This upright spindle carries a boom that turns half a revolution over a pond. Heights are from the underside of the fixed head. Two 17 x 30 x 7 bearings sit at 13 to 20 and 46 to 53 mm, and their outer rings are held in the head. A 20 mm lip seal sits at 54 to 58 mm, where the head ends. The gearmotor's 8 mm D-shaft comes up from below to 17 mm, and the head has screwdriver holes at 6.5 mm, from two sides at right angles.

The boom's clamp sits on top at 65 mm, with two M5 screws 30 mm apart and a 10 mm centring hole. A 6 mm steel stop pin hangs down at 20.5 mm radius. The boom brings 9.5 N m of tilt, and the motor 4 N m at most. Damp, brackish air; ten a year.

The bearing seats, the seal's land and the motor's bore must run true to one another, so the spindle is turned from 6061-T6 bar with all of these in one set-up.

The seats are 16.98 mm. The spindle slides through both inner rings by hand with retaining compound, so no pressing force passes through the balls. A shoulder rests on the upper ring, and a circlip in a 1.1 mm groove holds under the lower one.

The tilt peaks at the upper bearing, where the spindle is solid: 9.5 N m gives 20 MPa. The 8 mm bore stops at 20 mm, 3 mm beyond the motor's shaft. Two M5 set screws hold that shaft, one on its flat and one square to it.

The 50 mm flange is 6 mm thick and runs 1 mm above the head. It holds the clamp's threads, a 2 mm spigot and the pressed-in stop pin, which sees 195 N at 4 N m. The seal runs on bare aluminium, acceptable for slow half turns.

The model, in build123d:

```python
"""Spindle."""

import math
from build123d import *

SHAFT_D = 8
SPINDLE_D = 17
SEAT_W = 7
SEATS = (13, 46)
SEAL_D = 20
CLIP_GROOVE, CLIP_W = 16.2, 1.1  # circlip DIN 471 17 x 1
SPINDLE_FOOT = 1
SPINDLE_SET = 6.5
SPINDLE_BORE = 19
FLANGE_D, FLANGE_Z, FLANGE_T, FLANGE_BOLTS, SPIGOT_D, SPIGOT_H = 50, 59, 6, 30, 10, 2
STOP_R = 20.5
STOP_ANGLE = -45
STOP_PIN = 6
X, Y, Z = Vector(1, 0, 0), Vector(0, 1, 0), Vector(0, 0, 1)
ADD, CUT = Mode.ADD, Mode.SUBTRACT
LOW = (Align.CENTER, Align.CENTER, Align.MIN)


def both(size):
    return -size / 2, size / 2


def polar(r, angle):
    return r * math.cos(math.radians(angle)), r * math.sin(math.radians(angle))


def seat(at, way, across=None):
    """A place with its z along way, and its x along across."""
    return Plane(origin=at, z_dir=way, x_dir=across).location


def boss(at, way, d, length, mode=ADD):
    with Locations(seat(at, way)):
        Cylinder(d / 2, length, align=LOW, mode=mode)


def bore(at, way, d, depth, lead=0):
    """A hole from at along way; lead chamfers its mouth."""
    boss(at, way, d, depth, CUT)
    if lead:
        with Locations(seat(at, way)):
            Cone(d / 2 + lead, d / 2, lead, align=LOW, mode=CUT)


def turned(*points, mode=ADD):
    """Revolves an outline of (radius, z) about z."""
    with BuildSketch(Plane.XZ) as outline:
        Polygon(*points, align=None)
    revolve(outline.sketch, Axis.Z, mode=mode)


SENSORS = [polar(STOP_R, STOP_ANGLE + a) for a in (0, 180)]
SPINDLE_FIT, STOP_SEAT = SPINDLE_D - 0.02, STOP_PIN - 0.03  # the boom's moment turns with the inner rings, so the spindle slides through them by hand
FLANGE_TOP = FLANGE_Z + FLANGE_T

r, groove = SPINDLE_FIT / 2, SEATS[0] - CLIP_W
with BuildPart() as spindle:
    turned((0, SPINDLE_FOOT), (r - 0.5, SPINDLE_FOOT), (r, SPINDLE_FOOT + 0.5), (r, groove), (CLIP_GROOVE / 2, groove), (CLIP_GROOVE / 2, SEATS[0]), (r, SEATS[0]),
           (r, SEATS[1] + SEAT_W), (SEAL_D / 2 - 0.3, SEATS[1] + SEAT_W), (SEAL_D / 2, SEATS[1] + SEAT_W + 0.6), (SEAL_D / 2, FLANGE_Z), (FLANGE_D / 2 - 0.5, FLANGE_Z), (FLANGE_D / 2, FLANGE_Z + 0.5),
           (FLANGE_D / 2, FLANGE_TOP - 0.5), (FLANGE_D / 2 - 0.5, FLANGE_TOP), (SPIGOT_D / 2, FLANGE_TOP), (SPIGOT_D / 2, FLANGE_TOP + SPIGOT_H - 0.5), (SPIGOT_D / 2 - 0.5, FLANGE_TOP + SPIGOT_H), (0, FLANGE_TOP + SPIGOT_H))
    bore((0, 0, SPINDLE_FOOT), Z, SHAFT_D, SPINDLE_BORE, 0.4)
    for way in (X, Y):
        bore((0, 0, SPINDLE_SET), way, 5, r)
    for x in both(FLANGE_BOLTS):
        bore((x, 0, FLANGE_Z), Z, 5, FLANGE_T)
    bore((*SENSORS[0], FLANGE_Z), Z, STOP_SEAT, FLANGE_T)

result = spindle.part
```
